The horizontal axis needs one more fixing to the host machine, at its drive end. Design the lug for it. It also has to cover the open lower end of a 28 mm bearing bore.

Datum is that bore's centre on the underside of an aluminium block. The block reaches 16.5 mm from the datum toward the end post, and from 17.5 mm in front to 26.5 mm behind. It has four M4 threads, 7 mm deep, on a 25 mm square about the datum. The host's M6 screw points along the axis, 18 mm below the underside and 7.5 mm behind the datum. The post's face stands 22.5 mm from the datum. At worst the lug takes the whole belt reaction, 90 N along the axis. Dry room, 100 a year.

A plate under the block and a leg down its end do both jobs, so this is one bend in 3 mm S235, laser cut and zinc plated.

The plate covers the bore and takes four M4 screws. Two of those holes lie close to the bend and would be pulled out of round, so all four are drilled after bending. M4 × 8 screws reach 5 mm into the 7 mm threads.

The leg is 44 mm wide, as wide as the block, and reaches 26 mm below its underside. Its 6.6 mm hole takes the M6 screw. With 90 N on that screw, 16.5 mm below the plate's middle, the bend sees 1.5 Nm. Over a section modulus of 44 × 3²/6 = 66 mm³ that is 23 MPa, a tenth of yield. The inner bend radius is one thickness, 3 mm.

The model, in CadQuery:

```python
"""Mounting lug. The brief's datum, the bore's centre on the block's underside, is at (21.5, -7.5, -21); +X points to the end post, -Y to the front and +Z up."""

import cadquery as cq

BLOCK_L, BLOCK_Y, BLOCK_H = 38, (-25, 19), 42
BLOCK_TOP = BLOCK_H / 2
PULLEY_X, PULLEY_Y, BOLT_SQUARE = 21.5, -7.5, 25
HOST_LUG_BOTTOM, HOST_LUG_HOLE = -47, (0, -39)
HEAVY = 3
CLEARANCE = {2: 2.4, 3: 3.4, 4: 4.5, 5: 5.5}


def bend_radius(t):
    return 1.5 * t


def mounting_lug():
    """Closes the X drive block's bore from below; its leg takes an M6 screw of the host."""
    r, (near, far) = bend_radius(HEAVY), BLOCK_Y
    top, bottom = -BLOCK_TOP, -BLOCK_TOP - HEAVY
    outer, inner = BLOCK_L + r + HEAVY / 2, BLOCK_L + r - HEAVY / 2
    bend_z = -BLOCK_TOP - HEAVY / 2 - r
    return (
        cq.Workplane("XZ", origin=(0, far, 0))
        .moveTo(2, top)
        .lineTo(BLOCK_L, top)
        .tangentArcPoint((outer, bend_z), relative=False)
        .lineTo(outer, HOST_LUG_BOTTOM)
        .lineTo(inner, HOST_LUG_BOTTOM)
        .lineTo(inner, bend_z)
        .tangentArcPoint((BLOCK_L, bottom), relative=False)
        .lineTo(2, bottom)
        .close()
        .extrude(far - near)
        .edges("|Z and <X")
        .fillet(2)
        .edges("|X and <Z")
        .fillet(3)
        .copyWorkplane(cq.Workplane("YZ", origin=(outer, 0, 0)))
        .pushPoints([HOST_LUG_HOLE])
        .hole(6.6, HEAVY)
        .copyWorkplane(cq.Workplane("XY", origin=(PULLEY_X, PULLEY_Y, top)))
        .rarray(BOLT_SQUARE, BOLT_SQUARE, 2, 2)
        .hole(CLEARANCE[4], HEAVY)
    )


result = mounting_lug()
```
